- A recess behind a window in a robot's curved side band, for an emergency stop button and a small push button. One per robot, 600 a year.
- Window: 74 × 40 mm, corners 8 mm. The band is 2 mm thick, outer radius 279 mm.
- Both buttons need 16 mm holes, 34 mm apart, level and centred in the window.
- The stop button's 30 mm head rises 27 mm from its seat, and should stand 14 mm proud of the band.
- A lug under its collar, 9.5 mm long from the centre and 1.5 mm wide, points to the other button and must not turn.
- The stop button clamps 3.5 mm at most. A steel plate flat behind the recess takes 1.5 mm of that.
- A palm hits the button with 200 N.

The button's seat must lie 27 − 14 = 13 mm behind the band's surface. That makes a shallow cup: vacuum formed in ABS, trimmed and drilled.

The cup is 8 mm deep inside. Its mouth then lies 5 mm behind the band's surface at the middle, and its ends just clear the band's inner curve. Inside, the mouth matches the window, 74 × 40 mm. The sides lean by 3° and the floor's edge is rounded, so it leaves the mould.

The wall is 1.5 mm. With the steel plate that makes 3 mm, inside the button's 3.5 mm. The palm's 200 N passes through the floor in compression, from the button's collar to the steel, so the plastic does not bend.

Both holes are 16.2 mm. From the stop button's hole a notch 1.7 mm wide reaches 9.8 mm from the centre. It takes the lug, which keeps the body still when the head is twisted to release it.

CAD program (build123d, mm):

```python
"""Stop pod."""

import math
from build123d import *

DRAFT = 3
POD_WINDOW = (74, 40, 8)
POD_WALL = 1.5
POD_EDGE = 2
STOP_POD_DEPTH = 8  # the stop button's head stands 14 proud of the band, and 10 when latched, for a palm and for fingers
BUTTON_HOLE = 16.2
BUTTON_PITCH = 34
STOP_NOTCH = (9.8, 1.7)  # reach and width: it takes the lug that holds the stop button against the twist of its release


def pan(width, height, radius, depth, edge, below=0.0):
    """A drafted block on z = 0 with a rounded top edge; below carries its sides on downward."""
    grow = below * math.tan(math.radians(DRAFT))
    with BuildPart() as solid:
        with BuildSketch(Plane.XY.offset(-below)):
            RectangleRounded(width + 2 * grow, height + 2 * grow, radius + grow)
        extrude(amount=depth + below, taper=DRAFT)
        fillet(solid.edges().group_by(Axis.Z)[-1], edge)
    return solid.part


def button_pod(depth):
    """A cup behind the window, open toward -z."""
    width, height, radius = POD_WINDOW
    with BuildPart() as pod:
        add(pan(width + 2 * POD_WALL, height + 2 * POD_WALL, radius + POD_WALL, depth + POD_WALL, POD_EDGE + POD_WALL))
        add(pan(width, height, radius, depth, POD_EDGE, 1), mode=Mode.SUBTRACT)
        with GridLocations(BUTTON_PITCH, 0, 2, 1):
            Hole(BUTTON_HOLE / 2)
    return pod.part


with BuildPart() as pod:
    add(button_pod(STOP_POD_DEPTH))
    with Locations((-BUTTON_PITCH / 2, 0, STOP_POD_DEPTH)):
        Box(*STOP_NOTCH, POD_WALL, align=(Align.MIN, Align.CENTER, Align.MIN), mode=Mode.SUBTRACT)

result = pod.part
```
